Each time a crew changes the drone's battery, its flat 49 × 20 mm connector face comes down over a recess in the deck, and a seal in that recess must keep rain and immersion (IP67) off the live contacts. The recess is 46.6 × 20.4 mm with 2.6 mm corners and 2.7 mm deep; the connector's neck rises through an opening of 41 × 11 mm, also with 2.6 mm corners, whose centre lies 1 mm behind the recess's centre. The slots in the connector face reach 2.2 mm further forward than this opening. A seated battery lies flush on the deck, but in flight it can lift by 0.7 mm until its hook holds it, and the joint must stay shut then too; 200 a year.

The gap is not fixed: it is 2.7 mm with the battery seated and 3.4 mm with it hanging on its hook. A thin gasket would open at the larger gap, so I make this one 4 mm thick. It is squeezed by 1.3 mm, a third, when seated, and still by 0.6 mm, about a seventh, when the battery lifts.

Closed-cell silicone sponge suits that range. It is soft enough to press down by hand and takes up no water.

The outline is 46.2 × 20 mm, 0.2 mm clear of the recess all round, so it drops in flat. Silicone sealant bonds it to the recess's floor, so that it doesn't come away with a battery; it peels off for repair. The opening sits 1 mm to the rear, like the neck. That leaves 5.5 mm of sponge in front, 3.5 mm behind and 2.6 mm at the ends. The connector's slots lie over 2.2 mm of the front strip, so 3.3 mm of it seals. It is one flat shape, laser-cut from sheet.

CAD program (build123d, mm):

```python
"""Plug gasket. Squeezed by a third under the seated battery, and still by a seventh when that hangs on the hook."""

from build123d import *

PLUG_Y = 67.5
SOCKET_Y = 66.5
PLUG_NECK = (41, 11)
PLUG_RECESS = (46.6, 20.4)
PLUG_SPONGE_T = 4

with BuildPart() as gasket:
    with BuildSketch():
        RectangleRounded(PLUG_RECESS[0] - 0.4, PLUG_RECESS[1] - 0.4, 2.6)
        with Locations((0, PLUG_Y - SOCKET_Y)):
            RectangleRounded(*PLUG_NECK, 2.6, mode=Mode.SUBTRACT)
    extrude(amount=PLUG_SPONGE_T)

result = gasket.part
```
